Each end of a die-cast housing lies on a support of this kind while sixteen screws are driven into it from above. Two supports face each other; 1,200 are needed a year.

Datum: base plate's top (z = 0), the housing's centreline (x = 0), and the line of the fixing threads (y = 0, positive outward).
- M4 threads in the base at x = ±50.
- The housing's rim is 75 mm wide, with its underside at z = 24. It reaches out to y = 2.5. Below the rim the housing's end wall stands at y = -9 and must not be touched.
- A 4 mm locating pin, 16 mm long, stands 6 mm above the rim's underside at x = 0, y = -2.5.
- Terminals at x = ±16, z = 14 need a 4 mm way out, widening to 14 by 8 mm at the outer face.
- Stay inside y = 9, under the lid's edge.

A jammed screwdriver presses with 450 N, possibly on one support alone. The housing's paint must not be scratched.

Painted castings are set down here all day, so the support should be softer than the paint's base metal and cheap to change for another housing. Phenolic laminate, sawn from strip and milled, gives both. That spares the metal, but not surely the paint, which a sharp edge of laminate can scratch. So the top's edges are rounded by 0.5 mm, those of the terminals' ways too.

The bar is 15 mm thick. Its middle, 75 mm wide, rises to 24 mm under the rim. Its ends are steps 12 mm high, 127 mm over all, where 4.5 mm holes take the screws clear of the housing. The inner face at y = -7.5 leaves 1.5 mm to the end wall, so only the pin locates.

Less the rounded edges and the terminals' ways, the rim bears on 9.5 mm of the thickness and 58 mm of the width. 450 N over 58 by 9.5 mm is 0.8 MPa.

The pin is glued into a 4.1 mm hole, 10 mm deep, which leaves 6 mm standing. The housing comes down from above, and over closed ways a terminal that stands out by more than the 1.5 mm gap would land on the support. So the terminals' ways, and the recesses 4 mm deep in the outer face that they open into, are milled open to the top. The terminals dip into them 6 mm before the rim's underside meets the pin. Ways of 4.5 mm would leave them only 0.25 mm a side to find; at 7 mm, and 17 mm for the recesses, they have 1.5 mm a side, as at the end wall. The recesses begin 1 mm outside the rim and take nothing from its bearing.

The part in build123d (millimetres):

```python
"""Nest."""

from build123d import *

UP = (0, 0, 1)
CLEAR = {3: 3.4, 4: 4.5, 5: 5.5, 6: 6.6}
WORK_W = 75
NEST_Y, NEST_W, NEST_T, NEST_STEP, NEST_H, NEST_SCREWS = 132.5, 127, 15, 12, 24, 100
NEST_WAYS, NEST_WAY, NEST_RECESS, NEST_RECESS_R, NEST_RECESS_D = [(-16, 14), (16, 14)], (7, 4.5), (17, 9), 2, 4
NEST_ROUND = 0.5
WORK_PIN = (4, 16)
WORK_PIN_Y = 130
WORK_PIN_OUT = 6


def pair(span):
    return (-span / 2, span / 2)


def facing(points, way=UP):
    return [Plane(p, z_dir=way).location for p in points]


def block(x0, x1, y0, y1, z0, z1, mode=Mode.ADD):
    with Locations(((x0 + x1) / 2, (y0 + y1) / 2, (z0 + z1) / 2)):
        Box(abs(x1 - x0), abs(y1 - y0), abs(z1 - z0), mode=mode)


def drilled(points, d, depth, way=UP):
    with Locations(*facing(points, way)):
        Cylinder(d / 2, depth, align=(Align.CENTER, Align.CENTER, Align.MAX), mode=Mode.SUBTRACT)


def window(plane, at, size, radius, depth):
    with BuildSketch(plane) as outline:
        with Locations(at):
            RectangleRounded(*size, radius)
    extrude(outline.sketch, amount=-depth, mode=Mode.SUBTRACT)


with BuildPart() as nest:
    block(*pair(NEST_W), *pair(NEST_T), 0, NEST_STEP)
    block(*pair(WORK_W), *pair(NEST_T), 0, NEST_H)
    drilled([(x, 0, NEST_STEP) for x in pair(NEST_SCREWS)], CLEAR[4], NEST_STEP)
    for x, z in NEST_WAYS:  # ways for the work's terminals, each in a recess; open to the top, where the work comes from
        block(x - NEST_WAY[0] / 2, x + NEST_WAY[0] / 2, *pair(NEST_T), z - NEST_WAY[1] / 2, NEST_H, Mode.SUBTRACT)
        window(Plane.XY.offset(NEST_H), (x, NEST_T / 2), (NEST_RECESS[0], 2 * NEST_RECESS_D), NEST_RECESS_R, NEST_H - z + NEST_RECESS[1] / 2)
    fillet(nest.edges().group_by(Axis.Z)[-1], NEST_ROUND)  # spares the paint of the work's rim
    drilled([(0, WORK_PIN_Y - NEST_Y, NEST_H)], WORK_PIN[0] + 0.1, WORK_PIN[1] - WORK_PIN_OUT)  # the locating pin is glued in

result = nest.part
```
